A closed spindle motor is cooled by air that a fan on its shaft draws in at the rear and drives forward along the body. The fan stands on a turning flange; heights are measured rearward from that flange's face.
- Drive: a hexagon, 8 mm across flats and 7.5 mm high. At least 4 mm of it must stay free for a socket spanner of up to 14 mm outside.
- Fixed parts: a housing 1 mm ahead of the flange's face, and a shroud at 8.5 mm with a 27 mm inlet on the axis. A wire duct comes to 19.3 mm from the axis. Keep 0.7 mm clear of all three.
- Air: about 5 l/s against 0.5 kPa at 24,000 rpm.
- Surroundings: fine wood dust, and a body up to 50 K above the room.
- 3,000 a year, for a rotor balanced to G2.5.

Air comes in along the axis and must leave sideways in a space 9.5 mm high, which calls for a radial fan. A 1.5 mm plate closes its front, and 11 blades stand on it, open toward the inlet.

At Ø37 the fan clears the wire duct by 0.8 mm. The blade tips, at Ø35.4, run at π x 0.0354 x 400 = 44 m/s, so the ideal pressure is 1.2 x 44² = 2.3 kPa. That leaves room for losses above the 0.5 kPa asked; the flow is still to be tested.

At 3,000 a year a mould pays. The blades are straight and have 1° of draft, so the tool opens along the axis without slides. PA6-GF30 bears the heat of a body 50 K above the room.

The hub is only 3 mm high and leaves 4.5 mm of hexagon for the spanner. The blades start at Ø17.4, outside the socket. The hole is 0.03 mm larger at each flat, for glue.

The model, in CadQuery:

```python
"""Fan."""

import math

import cadquery as cq

DRIVE_AF = 8
GLUE = 0.03
FAN_D, FAN_H, FAN_WALL, FAN_HUB_D, FAN_HUB_H = 37, 7.5, 1.5, 12, 3
BLADE_N, BLADE_T, BLADE_L, BLADE_ROOT = 11, 1.2, 9, 0.4
DRAFT = 1


def drive_section(play=0):
    """The bolt's hexagon: it drives the fan, and stands out of its hub for a socket spanner."""
    return cq.Workplane("XY").polygon(6, (DRIVE_AF + 2 * play) / math.cos(math.pi / 6))


blades = (
    cq.Workplane("XY")
    .workplane(offset=FAN_WALL)
    .polarArray((FAN_D - BLADE_L) / 2 - 2 * BLADE_ROOT, 0, 360, BLADE_N)
    .rect(BLADE_L, BLADE_T)
    .extrude(FAN_H - FAN_WALL, taper=DRAFT)
)
hub = cq.Workplane("XY").circle(FAN_HUB_D / 2).extrude(FAN_HUB_H)

# The roots of the blades and the hub, inside the plate's rim
inside = FAN_D / 2 - BLADE_ROOT
roots = cq.selectors.BoxSelector(
    (-inside, -inside, FAN_WALL - 0.1),
    (inside, inside, FAN_WALL + 0.1),
    boundingbox=True,
)

fan = (
    cq.Workplane("XY")
    .circle(FAN_D / 2)
    .extrude(FAN_WALL)
    .union(blades)
    .union(hub)
    .edges(roots)
    .fillet(BLADE_ROOT)
    .cut(drive_section(GLUE).extrude(FAN_HUB_H))
)

result = fan
```
